Please draw the small part that keeps a drive pinion on its shaft. The shaft points down and is 22 mm in diameter, with an M8 thread 20 deep in its end. The pinion has a recess in its lower face, 32 in diameter and 12 deep; take the recess floor as datum. The shaft ends 0.5 mm short of that floor, inside the bore.

An M8 × 20 cap screw, head 13 across and 8 high, goes through your part into the shaft. Nothing may stand out of the recess, because the pinion runs 2 mm above the beam. The helical teeth push the pinion along the shaft with up to 750 N, in either direction. The screw is secured with thread locker, so it needn't be tightened hard. Grease and some coolant mist. 120 a year.

The screw head is 13 mm across and the bore 22, so the head alone would seat on the shaft's end and not hold the pinion; something must bridge the step. I use a plain disc 30 in diameter. It leaves 1 mm all round in the recess and rests on a 4 mm wide ring of the pinion's face. Since the shaft stops 0.5 short, the disc presses on the pinion and not on the shaft end.

Thickness comes from the recess: 12 deep, less 8 for the head, leaves 4. I take 3, so the head stays 1 mm inside, and 20 - 3 - 0.5 = 16.5 mm of screw is in the shaft. The hole is 9 mm.

It is laser cut from S235 sheet, tumbled to take off the burr, and zinc plated against the mist. Turning it from bar would add nothing, as no diameter needs a fit.

The model, in CadQuery:

```python
"""Pinion washer, the way up it is fitted: the screw's head bears on the face at z = 0, and the recess floor is at z = 3."""

import cadquery as cq

CLEAR = {3: 3.4, 4: 4.5, 5: 5.5, 6: 6.6, 8: 9, 10: 11, 12: 13.5, 16: 18}
PINION_RECESS = (32, 12)

result = (
    cq.Workplane("XY")
    .circle((PINION_RECESS[0] - 2) / 2)
    .circle(CLEAR[8] / 2)
    .extrude(3)
)
```
